Outer half of a two-part track sprocket on a toy-sized tank robot. It is the half people see, so it should look like a tank's. It also houses the screw that holds both halves, and a removable cap.

Datum: outer face of the teeth, z = 0; inboard is −z.
- Drives link ends, round 3.8 mm, 20 to a turn at 8.2 mm pitch, free from z = +0.5 to −2.8. Two or three are engaged at once; worn pitch grows.
- Square shaft ending at z = −15, 6.05 mm across flats there, widening inboard by 0.6° a side, corners turned to 8 mm.
- An M3 screw with a 9 mm washer clamps this half against the inner half's hub at z = −25.
- Cap: 20 mm rim seated at z = −5; 10.2 mm spigot; two barbed arms on ±y, 3 mm wide, catching at z = −11.9; two ribs on ±x, 1.6 mm wide, 3 mm long, reaching 6 mm radius.
- Stall torque 0.93 N m.
- 6,000 a year.

The screw and cap share one socket, 10.4 mm wide, sunk to z = −14.5. Its floor takes the washer and stands 0.5 mm beyond the shaft's end, so the screw pulls the hub inward and never bottoms on the shaft. The bore follows the shaft's taper, slightly tight.

Two windows in the socket's wall catch the cap's barbs. They are open toward the back, so a two-plate mould forms them without slides. Two slots, 1.8 mm wide, take the ribs and let the cap home only where the barbs meet the windows.

Teeth are 2.2 mm thick and sit on the free link ends, 0.6 mm from the link's body. Only their back is relieved toward the tip, by 0.6 mm, as nothing passes in front. The seats have a 2 mm radius with a 0.8 mm flat for worn pitch, and the flanks start at 8° to hold a link on the short wrap.

ABS suits the fine face: ten arched spokes and a ring of twenty small bolt heads.

The model, in CadQuery:

```python
"""Outer sprocket. It drives the links' projecting ends. Its socket takes the screw and the cap."""

import cadquery as cq
from math import cos, hypot, pi, radians, sin, tan

PITCH = 8.2
WALL = 1.8
PLAY = 0.2
LEAD_IN = 0.4
ROOT_R = 0.3
DRAFT_ANGLE, LEAN = 0.6, 0.1  # LEAN: the draft of a wall up to 10 deep
DRAFT = tan(radians(DRAFT_ANGLE))
TEETH, TIP_D, TOOTH_W, SEAT_R, SEAT_L, TIP_R = 20, 56, 2.2, 2, 0.8, 0.9  # SEAT_L: the gap's flat floor, room for a worn track's longer pitch
FLANK_ANGLE, FLANK_R, FLANK_ARC = 8, 4, 50  # at the seat the flank stands square to the pulling link, which so stays down on the short wrap even if slack
PITCH_R = PITCH / 2 / sin(pi / TEETH)
TOOTH_RELIEF = 0.6  # at the tip, on the back, which passes the link's body; it draws a link that arrives off centre onto the tooth
SPROCKET_W = 33
RING_D, RIM_BORE, RIM_T, RIM_SINK, RIM_DEPTH = 42.6, 37.6, 2, 1.2, 5.5
RING_BOLT_CIRCLE, RING_BOLT_D, RING_BOLT_H = 45.4, 1.2, 0.5
SPOKES, SPOKE_T, DRUM_D, DRUM_SINK, DRUM_DEPTH = 10, 1.6, 22, 5, 10
SOCKET_D, SOCKET_DEPTH, NECK_D, KEY_FLATS, KEY_LEAD_IN = 10.4, 14.5, 12, 6, 1
INNER_HUB_L = 8
OUTER_HUB_END = SPROCKET_W - INNER_HUB_L
CAP_SPIGOT_L = 3
BARB = 0.4
BARB_AT = 7.3
CATCH_W, CATCH_Y, CATCH_DEPTH = 3.8, 4.9, DRUM_SINK + BARB_AT - BARB  # two windows for the cap's barbs
CAP_KEY_W, CAP_KEY_R = 1.6, 6  # two ribs and their slots let the cap home only where its barbs meet the windows
STEM_D = 8


def revolved(points, roots=()):
    """A closed outline of (radius, z), revolved about z. The corners in roots are rounded."""
    section = cq.Sketch().polygon([*points, points[0]])
    for x, z in roots:
        section = section.reset().vertices(cq.NearestToPointSelector((x, z, 0))).fillet(ROOT_R)
    return cq.Workplane("XZ").placeSketch(section.reset()).revolve(360, (0, 0, 0), (0, 1, 0))


def keyed_bore():
    """The bore that grips the flats of the tapered square shaft and clears its corners."""
    length = OUTER_HUB_END - SOCKET_DEPTH
    flats = KEY_FLATS + 2 * length * DRAFT
    back = cq.Workplane("XY", origin=(0, 0, -OUTER_HUB_END))
    clearance = back.circle((STEM_D + PLAY) / 2 + length * DRAFT).extrude(length, taper=DRAFT_ANGLE)
    return back.rect(flats, flats).extrude(length, taper=DRAFT_ANGLE).intersect(clearance)


def tooth_relief(depth, way):
    """The wedge that comes off the teeth's side at that depth, from the pitch circle out past their tips."""
    beyond = TIP_D - PITCH_R
    return revolved([(PITCH_R, -depth), (beyond, -depth), (beyond, 2 * way * TOOTH_RELIEF - depth)])


def tooth_gap():
    """The outline between two teeth, about the seated barrel."""
    def seat(angle):
        a = radians(angle)
        return -SEAT_R * sin(a), SEAT_L / 2 + SEAT_R * cos(a)

    def face(angle):
        a, flank = radians(angle), radians(FLANK_ANGLE)
        return (FLANK_R * sin(a) - (SEAT_R + FLANK_R) * sin(flank),
                SEAT_L / 2 + (SEAT_R + FLANK_R) * cos(flank) - FLANK_R * cos(a))

    def mirrored(point):
        return point[0], -point[1]

    seat_mid, seat_end = seat((90 + FLANK_ANGLE) / 2), seat(FLANK_ANGLE)
    face_mid, face_end = face(FLANK_ANGLE + FLANK_ARC / 2), face(FLANK_ANGLE + FLANK_ARC)
    return (
        cq.Workplane("XY")
        .moveTo(-SEAT_R, -SEAT_L / 2)
        .lineTo(-SEAT_R, SEAT_L / 2)
        .threePointArc(seat_mid, seat_end)
        .threePointArc(face_mid, face_end)
        .lineTo(*mirrored(face_end))
        .threePointArc(mirrored(face_mid), mirrored(seat_end))
        .threePointArc(mirrored(seat_mid), (-SEAT_R, -SEAT_L / 2))
        .close()
        .val()
    )


def spoked_ring():
    """The toothed ring, rim and spokes that both halves of a sprocket have. A tooth lies on +x."""
    drum, rim, ring = DRUM_D / 2, RIM_BORE / 2, RING_D / 2
    gaps = [cq.Location((0, 0, 0), (0, 0, 1), (i + 0.5) * 360 / TEETH) * cq.Location((PITCH_R, 0, 0)) for i in range(TEETH)]
    teeth = (
        cq.Sketch()
        .circle(TIP_D / 2)
        .push(gaps)
        .face(tooth_gap(), mode="s")
        .reset()
        .vertices()
        .filter(lambda v: hypot(v.X, v.Y) > TIP_D / 2 - 0.01 and abs(v.Y) > 0.01)
        .fillet(TIP_R)
        .reset()
        .circle(ring, mode="s")
        .reset()
    )

    # arched from the hub up to the rim
    spoke = (
        cq.Workplane("XZ")
        .moveTo(rim + 1, -RIM_SINK)
        .lineTo(rim, -RIM_SINK)
        .tangentArcPoint((drum - LEAN, -DRUM_SINK), relative=False)
        .lineTo(drum - 1, -DRUM_SINK)
        .lineTo(drum - 1, -DRUM_DEPTH)
        .lineTo(drum, -DRUM_DEPTH)
        .lineTo(rim, -RIM_DEPTH)
        .lineTo(rim + 1, -RIM_DEPTH)
        .close()
        .extrude(SPOKE_T, both=True)
    )
    foot = SPOKE_T / 2
    top = foot - DRUM_DEPTH / tan(radians(89))
    spoke = spoke.intersect(
        cq.Workplane("YZ")
        .polyline([(-foot, -DRUM_DEPTH), (foot, -DRUM_DEPTH), (top, 0), (-top, 0)])
        .close()
        .extrude(ring)
    )

    wheel = (
        cq.Workplane("XY")
        .placeSketch(teeth)
        .extrude(-TOOTH_W)
        .cut(tooth_relief(TOOTH_W, 1))
        .union(revolved([(rim + LEAN, -RIM_SINK), (ring, -RIM_SINK), (ring + 1, -TOOTH_W), (rim + RIM_T + LEAN, -TOOTH_W - 1),
                         (rim + RIM_T, -RIM_DEPTH), (rim, -RIM_DEPTH)]))
    )
    for i in range(SPOKES):
        wheel = wheel.union(spoke.rotate((0, 0, 0), (0, 0, 1), i * 360 / SPOKES))
    return wheel


DRUM_PROFILE = [(DRUM_D / 2 - LEAN, -DRUM_SINK), (DRUM_D / 2, -DRUM_DEPTH), (DRUM_D / 2 - SPOKE_T + LEAN, -DRUM_DEPTH), (DRUM_D / 2 - SPOKE_T, -DRUM_SINK - WALL)]


def catch_windows():
    """Two windows in the socket's wall, open toward the back."""
    length = OUTER_HUB_END - CATCH_DEPTH
    spread = 2 * length * DRAFT
    return (
        cq.Workplane("XY", origin=(0, 0, -OUTER_HUB_END))
        .pushPoints([(0, CATCH_Y + WALL), (0, -CATCH_Y - WALL)])
        .rect(CATCH_W + spread, 2 * WALL + spread)
        .extrude(length, taper=DRAFT_ANGLE)
    )


socket, neck = SOCKET_D / 2, NECK_D / 2
socket_root = (socket - (SOCKET_DEPTH - DRUM_SINK) * DRAFT, -SOCKET_DEPTH)
hub_root = (socket + WALL + LEAN, -DRUM_SINK - WALL)
hub = revolved([
    (0, -SOCKET_DEPTH), socket_root, (socket, -DRUM_SINK - LEAD_IN), (socket + LEAD_IN, -DRUM_SINK),
    *DRUM_PROFILE, hub_root, (socket + WALL, -SOCKET_DEPTH - 1), (neck + LEAN, -SOCKET_DEPTH - 2),
    (neck, -OUTER_HUB_END), (0, -OUTER_HUB_END)], roots=[socket_root, DRUM_PROFILE[-1], hub_root])
ring_bolts = (
    cq.Workplane("XY")
    .polarArray(RING_BOLT_CIRCLE / 2, 0, 360, TEETH)
    .circle(RING_BOLT_D / 2)
    .extrude(RING_BOLT_H)
)
key_lead_in = cq.Workplane(obj=cq.Solid.makeCone(
    STEM_D / 2 + LEAD_IN, KEY_FLATS / 2, KEY_LEAD_IN, pnt=cq.Vector(0, 0, -OUTER_HUB_END)))
# slots for the cap's ribs
slots = (
    cq.Workplane("XY", origin=(0, 0, -DRUM_SINK))
    .rect(2 * CAP_KEY_R + PLAY, CAP_KEY_W + PLAY)
    .extrude(-CAP_SPIGOT_L - LEAD_IN, taper=DRAFT_ANGLE)
)

result = (
    spoked_ring()
    .union(ring_bolts)
    .union(hub)
    .cut(keyed_bore())
    .cut(key_lead_in)
    .cut(catch_windows())
    .cut(slots)
)
```
